A serving robot feels contact through a soft band round its base. This part holds band and switches. Datum: centre of the floor plate's top face, z up, mm. "Inset" is measured from the band's outside, a 510 square with 184 corners and sides bowed by 4.5.

- Floor plate: M4 threads at (±233, ±57.4) and (±117.3, ±222.9).
- Band: inner face leans from inset 3 at its foot to 3.6 under its flange. It hangs by a flange 3 thick with its underside at z 26. Under that, a bead 2.8 deep spans insets 7.9 to 9.9 and must not pull out.
- Two switch strips, 20 high and 6 thick, stick on within 1 of the band, centred at z 11. Their leads go inward at y 0, front and rear.
- Cover feet start at z 30, inner face at inset 9. Back them against 200 N kicks.
- Keep clear: castors, 118 circles at (±165, ±110); their seats, 40 × 172 with corners rounded by 14, on the same centres; wheel hubs, |x| < 47 out to |y| = 226.
- Wet floors; 1,200 a year.

One closed ring gives the band an even seat and has no joint where a strip could kink. Injection-moulded ABS suits a shape with a ledge, a groove and a flange all the way round, and it doesn't mind water.

The outer face stands at inset 9.7. A 6 mm strip on it ends less than 1 mm behind the band. A ledge reaches out to inset 6 under the band's flange. In it runs a groove 2 mm wide and 3 mm deep that takes the bead, and a 1.7 mm lip outside keeps the bead from pulling out sideways. The covers' feet, 1 mm above the band's flange, keep it from lifting out.

Above the ledge the wall, about 3 mm thick, goes on to z 42. It stands 0.8 mm behind the covers' feet, so a kick soon finds support. The outer face is drafted both ways from the groove.

The foot flange is 3 mm thick and cut away round castors, seats and hubs. Its holes are 5.5 mm for M4, because a ring this large varies in shrinkage. Two 8 mm holes pass the leads.

The part in build123d (millimetres):

```python
"""Bumper carrier. Carries the band and its switch strips, and backs the foot of the shells against kicks. Here z counts from the ground; the floor plate's top face, the brief's datum, lies at z 36."""

import math
from build123d import *

def both_sides(points, y=0):
    """Points on the left side, moved out by y, and their mirror images."""
    return [(px, side * (y + py)) for side in (1, -1) for px, py in points]


def both_ends(points):
    return [(way * x, y) for way in (1, -1) for x, y in points]


BASE_PLAN = (255, 255, 184, 4.5, 4.5)
WALL = 3
CLEAR = {2.2: 2.5, 2.9: 3.2, 3: 3.4, 3.5: 4.2, 4: 4.5, 5: 5.5, 6: 6.6}
BUMPER_TOP = 65
RING_WALL = 9.7
RING_LEDGE = 6
RING_FOOT = 26
RING_TOP = 78
RING_LIP = 1.7
GROOVE_FLOOR = BUMPER_TOP - WALL - 3
RING_SCREW_HEADINGS, RING_SCREW_INSET = (5, 72), 19.5
STRIP_Z = 47
STRIP_HOLE = 8
BOTTOM_Z = 30
BOTTOM_T = 6
FLOOR_1 = BOTTOM_Z + BOTTOM_T
TRACK = 390
HUB_BELL = (94, 31)
REAR_CASTERS, FRONT_CASTERS = [both_sides([(way * 165, 110)]) for way in (-1, 1)]
CASTERS = REAR_CASTERS + FRONT_CASTERS
CASTER_WELL = 118


def sin(degrees):
    return math.sin(math.radians(degrees))


def cos(degrees):
    return math.cos(math.radians(degrees))


def tan(degrees):
    return math.tan(math.radians(degrees))


def rounded(*corners):
    """A polygon; a third number rounds that corner."""
    points = [Vector(c[0], c[1]) for c in corners]
    clockwise = sum(a.cross(b).Z for a, b in zip(points, points[1:] + points[:1])) < 0
    face = Face(Wire.make_polygon(points[::-1] if clockwise else points))
    for corner, point in zip(corners, points):
        if len(corner) == 3:
            face = face.fillet_2d(corner[2], [face.vertices().sort_by_distance(point)[0]])
    return face


def outline(plan, inset=0):
    """A plan of eight tangent arcs, set in evenly."""
    half_x, half_y, corner, bow_x, bow_y = plan
    cx, cy, r = half_x - corner - bow_x, half_y - corner - bow_y, corner - inset
    first, last = 2 * math.degrees(math.atan(bow_x / cy)), 90 - 2 * math.degrees(math.atan(bow_y / cx))
    a, m, b = [(cx + r * cos(t), cy + r * sin(t)) for t in (first, 45, last)]
    half = [(a[0], -a[1]), (half_x - inset, 0), a, m, b, (0, half_y - inset), (-b[0], b[1]), (-m[0], m[1])]
    points = half + [(-x, -y) for x, y in half] + half[:1]
    return Face(Wire([Edge.make_three_point_arc(*points[k : k + 3]) for k in range(0, 16, 2)]))


def tiers(plan, *rows):
    """A solid through rows (inset, height) of a plan; a third number blends that edge."""
    flank = [e for e in rounded((999, rows[0][1]), *rows, (999, rows[-1][1])).edges() if e.center().X < 300]
    ends = sorted((e @ t for e in flank for t in (0, 1)), key=lambda p: p.Y)
    faces = [Pos(0, 0, p.Y) * outline(plan, p.X) for p in (ends[0], ends[-1])]
    for arc in outline(plan).edges():
        inward = arc.arc_center - arc @ 0
        section = Plane(arc @ 0, inward, inward.cross(Vector(0, 0, 1)))
        faces += [Face.revolve(section * e, math.degrees(arc.length / arc.radius), Axis(arc.arc_center, (0, 0, 1))) for e in flank]
    return Solid(Shell(faces))


def holes(d, points, plane=Plane.XY, depth=400):
    """Holes square to a plane, reaching depth to either side of it."""
    with Locations(*[plane.location * Pos(*p) for p in points]):
        Cylinder(d / 2, 2 * depth, mode=Mode.SUBTRACT)


def on_plan(heading, inset):
    """The point of the base's plan that faces that heading."""
    half, _, corner, bow, _ = BASE_PLAN
    c = half - corner - bow
    square = 90 * round(heading / 90)
    if abs(heading - square) < 2 * math.degrees(math.atan(bow / c)):
        back = (c * c - bow * bow) / (2 * bow) - c
        x, y, r = -back * cos(square), -back * sin(square), half + back - inset
    else:
        x, y, r = math.copysign(c, cos(heading)), math.copysign(c, sin(heading)), corner - inset
    return x + r * cos(heading), y + r * sin(heading)


RING_SCREWS = both_ends(both_sides([on_plan(heading, RING_SCREW_INSET) for heading in RING_SCREW_HEADINGS]))


def ring_inset(z):
    """The bumper carrier's outer face, drafted both ways from its groove."""
    return RING_WALL + abs(GROOVE_FLOOR - z) * tan(0.7)


def carrier_moulding():
    ledge, foot, inside = BUMPER_TOP - WALL, FLOOR_1 + WALL, RING_WALL + WALL + 0.5
    with BuildPart() as ring:
        add(tiers(BASE_PLAN, (RING_LEDGE + 0.1, GROOVE_FLOOR - RING_LIP), (RING_LEDGE, ledge)))
        add(tiers(BASE_PLAN, (RING_LEDGE + RING_LIP + 0.1, GROOVE_FLOOR), (RING_LEDGE + RING_LIP, ledge + 1)), mode=Mode.SUBTRACT)
        add(tiers(BASE_PLAN, *[(ring_inset(z), z) for z in (FLOOR_1, GROOVE_FLOOR, RING_TOP - 3)], (RING_WALL + 1, RING_TOP)))
        add(tiers(BASE_PLAN, (inside, foot), (inside - 0.4, RING_TOP + 1)), mode=Mode.SUBTRACT)
        with BuildSketch():  # the foot flange keeps clear of the casters, their seats and the motors' hubs
            add(outline(BASE_PLAN, RING_FOOT))
            with Locations(*CASTERS):
                Circle(CASTER_WELL / 2)
                Rectangle(44, 180)
            RectangleRounded(HUB_BELL[0] + 20, TRACK + 2 * (HUB_BELL[1] + 7), 8)
            add(outline(BASE_PLAN, inside), mode=Mode.INTERSECT)
        extrude(amount=foot, mode=Mode.SUBTRACT)
        holes(CLEAR[5], RING_SCREWS)  # wide for M4, to take up shrinkage
    return ring.part


with BuildPart() as ring:
    add(carrier_moulding())
    holes(STRIP_HOLE, [(0, STRIP_Z)], Plane.YZ)

result = ring.part
```
